- Carries a car blower's motor, closes the scroll, ducts cooling air and holds the motor's plug. 200,000 a year, -30 to 70 °C.
- Datum: shaft axis; z forward from the unit's rear; angles from the plug.
- Scroll: face z 67.5, opening 157, 3 mm lip back to z 61, absent within 15° of -117° (face there z 68.5, with a screw boss, under 11 across, back to z 59.5). 5 mm screws on a 173 circle: -117°, 3°, 123°. Air arrives at -117°, radius 91.
- Motor: 73 across, inserted from the front; nose 26 across, its edge rounded 2.3, ending z 8. Ears at radius 39.5, -32° and 148°, on grommets (7.2 hole, 2 mm panel, front z 17.5); M3 screws, 9 mm washers behind. Inlets z 36, -132° and -102°. At 0° a terminal block 19 wide to radius 37, its blades to radius 46. Torque 2.5 N m at cold starts.
- 6 mm hole for a thinner pin that backs the shaft's rear; a hole plug with an 8.5 x 1.5 head closes it.
- Cover: underside z 66, 38.6 wide to radius 99.8; hook catches at z 61; 2.9 screws at radius 49, 39° and 183°.
- Plug: radial, z 27.5, T 18.2 x 11; latch hooks at radius 42.8.

One piece has to be flange, motor cup, air duct and plug pocket, so I mould it in polypropylene with walls of about 2 mm. Cup, duct and pocket all open toward the wheel with draft, and only the plug's window needs a slide.

A 156.2 mm tongue enters the scroll's opening with 0.4 mm a side, and the lip drops into the groove behind it. The groove stops at the duct, where the lip is absent. The duct forks round the screw there, then runs down the cup's side to the motor's inlets.

Each ear's grommet snaps into a 2 mm seat above a 10 mm well, which takes the washer. At a cold start each seat carries 2,500 / (2 x 39.5) = 32 N. Thirteen ribs, 1.3 mm thick, stiffen the flange, and six stiffen the cap. The pin's 6 mm hole has a shallow recess, so that a plug can close it flush. The plug's window follows its T with 0.2 mm of play, to lose little air.

The part in build123d (millimetres):

```python
"""Holder."""

import math
from functools import cache
from build123d import *

WALL = 2
DRAFT = 1
FINE_DRAFT = 0.5
CAP_R, STEP_R, STEP_Z, CUP_R, CUP_Z = 14, 22.5, 6.5, 39, 9.5
CAP_RIBS, CAP_RIB_R = 6, 35
ANVIL_D = 6
BUNG_D = 8.5
BUNG_H = 1.5
LOBE_AT, LOBE_R, LOBE_BLEND, SCREW_R = -32, 7, 3, 39.5  # two channels for the motor's ears
LOBE_FLARE = ((33, 6, 45, 0), (66, 17, 48.5, 4))  # height, radius, reach from the axis, shift sideways
WELL_R = 5
SEAT_Z = 17.5
SEAT_T = 2
GROMMET_WAIST = 7.2
POCKET_W, POCKET_Z, POCKET_X = 34, (17, 31), (45.5, 48.5)
FLANGE_Z, PARTING_Z, RIM_R, RIM_Z, RIM_TOP, TONGUE_TOP, NOTCH_AT = 66, 65, 84.5, 57.5, 67.5, 69.5, -61
SCROLL_D, GROOVE_END = 157, 13.5  # the tongue enters the scroll's opening, whose lip enters the groove behind it
TONGUE_R = SCROLL_D / 2 - 0.4
RIBS, RIB_Z, RIB_T = 15, 58.5, 1.3
BOLT_R, BOLT_D, EAR_TIP, EAR_W, EAR_EDGE = 86.5, 5.5, 93, (48, 18), 1.5  # three holes for 5 mm screws
DUCT_AT, DUCT_W, DUCT_END, DUCT_Z, DUCT_EDGE = -117, 37, 99, 46, 3.5
CHUTE_R, CHUTE_Z, CHUTE_BEND, FORK_X, FORK_W = 45, 21.5, 14, 68, 15
PAD_W, PAD_END, PAD_Z = 43, 102, 62
COVER_PLAY = 0.2
COVER_END, COVER_TOP = PAD_END - WALL - COVER_PLAY, FLANGE_Z + WALL
COVER_SCREW_R, COVER_SCREWS, COVER_SCREW_D = 49, (156, 300), 2.9  # on two ribs, counted from the duct
HOOK_W = 12
HOOK_T = 1
HOOK_BARB = 0.8
HOOK_ROOM = 0.7
CATCH_Z = 61
BLOCK_W = 19
LATCH_W = 6
LATCH_T = 2.3
LATCH_GAP = 1.5
STOP_T, PLUG_X, PLUG_Z, PLUG_L = 1.2, 38, 27.5, 28
PLUG_TEE = (18.2, 1, 7.8, 11)
LATCH_X, WINDOW_PLAY = PLUG_TEE[0] / 2 + LATCH_GAP + LATCH_T, 0.2
PLUG = Plane((PLUG_X + STOP_T, 0, PLUG_Z), x_dir=(0, 1, 0), z_dir=(1, 0, 0)).location
ALONG_DUCT = Rot(0, 0, DUCT_AT)
LOBES = [Rot(0, 0, LOBE_AT + a) for a in (0, 180)]


def lean(rise, angle=DRAFT):
    return rise * math.tan(math.radians(angle))


def disc(radius, x=0, y=0):
    return Pos(x, y) * Face(Wire.make_circle(radius))


def slab(x0, x1, width, corner=0, y=0):
    """A rectangle from x0 to x1, with rounded corners if any."""
    face = Pos((x0 + x1) / 2, y) * Face.make_rect(x1 - x0, width)
    return face.fillet_2d(corner, face.vertices()) if corner else face


def drafted(sketch, z0, z1, angle=DRAFT):
    """The sketch at height z0, drawn to z1 and narrowing by the draft."""
    way = Vector(0, 0, z1 - z0)
    prism = Solid.extrude(Pos(0, 0, z0) * sketch.face(), way)
    sides = [f for f in prism.faces() if f.bounding_box().size.Z > 1e-3]
    return prism.draft(sides, Plane((0, 0, z0), z_dir=way), angle) if angle else prism


def prism(sketch, z0, z1):
    return drafted(sketch, z0, z1, 0)


def profile(points):
    """An upright outline through (x, z), or (x, z, corner radius)."""
    with BuildSketch(Plane.XZ, mode=Mode.PRIVATE) as outline:
        Polygon(*[p[:2] for p in points], align=None)
        for x, z, corner in (p for p in points if len(p) == 3):
            fillet(outline.vertices().sort_by_distance((x, z, 0))[0], corner)
    return outline.sketch.face()


def turned(points, arc=360):
    return Solid.revolve(profile(points), arc, Axis.Z)


def fin(points, thick, root, tip):
    """A rib of that upright outline, thick at the height root and tapering toward the height tip."""
    plate = Solid.extrude(Pos(0, thick, 0) * profile(points), (0, -2 * thick, 0))
    return plate & drafted(slab(-PAD_END, PAD_END, thick), root, tip, FINE_DRAFT)


def at_z(shape, z):
    return shape.edges().filter_by(Plane.XY).filter_by_position(Axis.Z, z - 0.01, z + 0.01)


@cache
def cup(inset):
    """The cup with its stepped cap, and two lobes that flare into it toward the flange; with an inset, the room inside."""
    floor, grow = CUP_Z + inset, lean(FLANGE_Z - CUP_Z)
    with BuildPart(mode=Mode.PRIVATE) as lobe:
        with BuildSketch(mode=Mode.PRIVATE) as plan:
            if inset:
                with Locations((SCREW_R - 5, 0)):
                    SlotCenterToCenter(10, 2 * (LOBE_R + grow - inset))
            else:  # it blends into the cup
                add([disc(LOBE_R + grow, SCREW_R), disc(CUP_R + grow - 0.1)])
                fillet(plan.vertices().filter_by(lambda v: abs(v.Y) > 1), LOBE_BLEND)
        add(drafted(plan.sketch, FLANGE_Z, floor))
        if not inset:
            fillet(at_z(lobe, CUP_Z), 2 * WALL)
        loft([Pos(reach - r, shift, z) * Rot(0, 0, 180) * disc(r - inset) for z, r, reach, shift in LOBE_FLARE])
    with BuildPart(mode=Mode.PRIVATE) as body:
        add(turned([(0, inset), (CAP_R - inset, inset, 2.5 - inset), (CAP_R + 0.2 - inset, STEP_Z + inset, 0.4 + inset / 2),
                    (STEP_R - inset, STEP_Z + inset, 2.3 - inset), (STEP_R + 0.1 - inset, floor), (CUP_R - inset, floor, 2.5 - inset),
                    (CUP_R + grow - inset, FLANGE_Z), (0, FLANGE_Z)]))
        add([place * lobe.part for place in LOBES])
    return body.part


@cache
def duct(inset):
    """The forked cooling duct and its chute down the cup's side, along +x; with an inset, the passage."""
    with BuildPart(mode=Mode.PRIVATE) as body:
        with BuildSketch(mode=Mode.PRIVATE) as plan:
            add(slab(25, DUCT_END - inset, DUCT_W - 2 * inset))
            add(slab(FORK_X - inset, 2 * DUCT_END, FORK_W + 2 * inset, 7 + inset), mode=Mode.SUBTRACT)
            fillet(plan.vertices().group_by(Axis.X)[-1], 4.5 - inset)
        add(drafted(plan.sketch, FLANGE_Z, CHUTE_Z + inset))
        chute = [(CHUTE_R - inset - 0.5, CHUTE_Z + inset, 4.5 - inset), (CHUTE_R - inset + 0.5, DUCT_Z + inset, CHUTE_BEND + inset),
                 (DUCT_END + 10, DUCT_Z + inset), (DUCT_END + 10, FLANGE_Z), (5, FLANGE_Z), (5, CHUTE_Z + inset)]
        add(Rot(0, 0, -90) * turned(chute, 180), mode=Mode.INTERSECT)
        back = body.faces().filter_by(Plane.XY).sort_by_distance((DUCT_END, 0, DUCT_Z))[0]
        fillet(back.edges().sort_by(Axis.X)[-1], DUCT_EDGE - inset)
    return body.part


def pocket(inset):
    """The stepped channel down which the motor's terminals slide; with an inset, its room."""
    return [drafted(slab(25, x - inset, POCKET_W - 2 * inset, 2.5 - inset), FLANGE_Z, z + inset, FINE_DRAFT) for x, z in zip(POCKET_X, POCKET_Z)]


def ear_plan(inset=0):
    """A screw ear; with an inset, the two hollows beside its boss."""
    with BuildSketch(mode=Mode.PRIVATE) as plan:
        root = RIM_R - WALL - 2.5
        Polygon((root, -EAR_W[0] / 2), (EAR_TIP, -EAR_W[1] / 2), (EAR_TIP, EAR_W[1] / 2), (root, EAR_W[0] / 2), align=None)
        fillet(plan.vertices().group_by(Axis.X)[-1], 10)
        if inset:
            offset(amount=-inset)
            add([disc(RIM_R), disc(BOLT_D / 2 + inset, BOLT_R)], mode=Mode.SUBTRACT)
            fillet(plan.vertices(), 0.8)
    return plan.sketch


def holder_holes():
    """What runs through the holder along the axis: screw holes, and the slot for the cover's hook."""
    return [*[ALONG_DUCT * Rot(0, 0, a) * prism(disc(BOLT_D / 2, BOLT_R), RIM_Z, RIM_TOP) for a in (0, 120, 240)],
            *[lobe * prism(disc(GROMMET_WAIST / 2, SCREW_R), SEAT_Z - SEAT_T, SEAT_Z) for lobe in LOBES],
            *[ALONG_DUCT * Rot(0, 0, a) * prism(disc(0.4 * COVER_SCREW_D, COVER_SCREW_R), RIM_Z, FLANGE_Z) for a in COVER_SCREWS],
            ALONG_DUCT * prism(slab(COVER_END - HOOK_T - HOOK_BARB - HOOK_ROOM, COVER_END + 0.1, HOOK_W + 0.6), CATCH_Z, FLANGE_Z)]


def plug_window(out):
    """It follows the plug's T and its latch, so that little cooling air is lost."""
    return PLUG * prism(tee(*PLUG_TEE, -WINDOW_PLAY) + slab(0, LATCH_X, LATCH_W + 2 * WINDOW_PLAY), 2, out)


@cache
def make_holder():
    groove_in, groove_out, fork_end = TONGUE_R, RIM_R - WALL, DUCT_END - 1.8
    ears = [ALONG_DUCT * Rot(0, 0, a) for a in (120, 240)]
    with BuildPart() as holder:
        # ribbed flange, with a deep rim and a tongue for the scroll
        add(turned([(0, FLANGE_Z - 2 * WALL), (CUP_R, FLANGE_Z - 2 * WALL), (CUP_R + WALL, FLANGE_Z - WALL),
                    (groove_in - WALL, FLANGE_Z - WALL, 1), (groove_in - WALL + 0.2, RIM_Z, 1.5), (RIM_R - 0.2, RIM_Z, 2),
                    (RIM_R, PARTING_Z), (RIM_R - 0.1, RIM_TOP), (groove_in + 1, RIM_TOP), (groove_in + 1, TONGUE_TOP),
                    (groove_in - WALL + 0.1, TONGUE_TOP), (groove_in - WALL, FLANGE_Z), (0, FLANGE_Z)]))
        rib = drafted(slab(CUP_R - 1, groove_in - 1, RIB_T), FLANGE_Z - WALL, RIB_Z, FINE_DRAFT)
        add([ALONG_DUCT * Rot(0, 0, 360 / RIBS * (k + 0.5)) * rib for k in range(1, RIBS - 1)])
        ear = drafted(ear_plan(), PARTING_Z, RIM_Z)
        add([place * ear.fillet(EAR_EDGE, at_z(ear, RIM_Z).sort_by(Axis.X)[1:]) for place in ears])
        add([ALONG_DUCT * Rot(0, 0, a) * drafted(disc(3, COVER_SCREW_R), FLANGE_Z - WALL, RIM_Z) for a in COVER_SCREWS])
        # cup with the duct blended into it, cap ribs and plug pocket
        body = cup(0) + ALONG_DUCT * duct(0)
        add(body.fillet(1.2, [e for e in new_edges(cup(0), ALONG_DUCT * duct(0), combined=body) if e.center().Z < FLANGE_Z - 1]))
        rib = fin([(CAP_R - 2, 0.3), (CAP_R, 0.3), (CAP_RIB_R, CUP_Z), (CAP_RIB_R, CUP_Z + 1), (CAP_R - 2, CUP_Z + 1)], WALL - 0.2, CUP_Z + 1, 0)
        add([ALONG_DUCT * Rot(0, 0, 360 / CAP_RIBS * (k + 0.5)) * rib for k in range(CAP_RIBS)])
        add(pocket(0))
        # the screw seat in the duct's fork, and the pad round its mouths, into which the fork blends
        add(ALONG_DUCT * drafted(slab(FORK_X - 1, fork_end, FORK_W + 8), FLANGE_Z, RIM_Z))
        plan = slab(groove_in - 1.5, PAD_END, PAD_W, 4)
        pad = drafted(plan, PARTING_Z, PAD_Z)
        pad = pad.fillet(1.2, at_z(pad, PAD_Z))
        fork = pad + duct(0)
        roots = [e for e in at_z(fork, PAD_Z) if e.distance_to(duct(0)) < 0.01 and e.center().X > RIM_R]
        add([ALONG_DUCT * fork.fillet(1.2, roots), ALONG_DUCT * drafted(plan, PARTING_Z, COVER_TOP)])
        add(ALONG_DUCT * prism(slab(COVER_END, PAD_END - 0.4, HOOK_W), CATCH_Z, PARTING_Z))  # catch for the cover's hook
        # hollows, all open toward the wheel
        add([cup(WALL), *pocket(WALL), ALONG_DUCT * duct(WALL)], mode=Mode.SUBTRACT)
        add(ALONG_DUCT * drafted(slab(FORK_X + 0.2, fork_end - WALL, FORK_W - 0.4, 6), FLANGE_Z, RIM_Z + WALL), mode=Mode.SUBTRACT)
        add(ALONG_DUCT * drafted(slab(FORK_X, PAD_END - WALL, PAD_W - 2 * WALL, 2), FLANGE_Z, TONGUE_TOP + 1, -DRAFT), mode=Mode.SUBTRACT)
        groove = [(groove_in + 0.2, RIM_Z + WALL, 0.5), (groove_out - 0.2, RIM_Z + WALL, 0.5), (groove_out, TONGUE_TOP), (groove_in, TONGUE_TOP)]
        add(ALONG_DUCT * Rot(0, 0, GROOVE_END) * turned(groove, 360 - 2 * GROOVE_END), mode=Mode.SUBTRACT)
        add([place * drafted(hollow, PARTING_Z, RIM_Z + 2.5) for place in ears for hollow in ear_plan(WALL).faces()], mode=Mode.SUBTRACT)
        add(Rot(0, 0, NOTCH_AT) * prism(slab(groove_out - 1, RIM_R + 1, WALL), RIM_TOP - 1, RIM_TOP), mode=Mode.SUBTRACT)
        # motor seats over their screw wells, holes and the plug's window
        add([lobe * drafted(disc(LOBE_R - 0.4, SCREW_R), CUP_Z + WALL, SEAT_Z) for lobe in LOBES])
        add([lobe * drafted(disc(WELL_R, SCREW_R), CUP_Z, SEAT_Z - SEAT_T) for lobe in LOBES], mode=Mode.SUBTRACT)
        add([*holder_holes(), plug_window(PLUG_L)], mode=Mode.SUBTRACT)
        add(drafted(slab(25, POCKET_X[1] - WALL, BLOCK_W - WALL), FLANGE_Z, PLUG_Z, FINE_DRAFT), mode=Mode.SUBTRACT)  # lets the terminals down to it
        add(drafted(disc(BUNG_D / 2 + WALL), WALL, BUNG_H + WALL))
        add([drafted(disc(BUNG_D / 2 + 0.25), 0, BUNG_H), prism(disc(ANVIL_D / 2), 0, BUNG_H + WALL)], mode=Mode.SUBTRACT)
    return holder.part


def tee(length, step, stem, bar, inset=0):
    with BuildSketch(mode=Mode.PRIVATE) as plan:
        corner = 1.3 - inset
        add([slab(inset - length / 2, step + 4, stem - 2 * inset, corner), slab(step + inset, length / 2 - inset, bar - 2 * inset, corner)])
    return plan.sketch


result = make_holder()
```
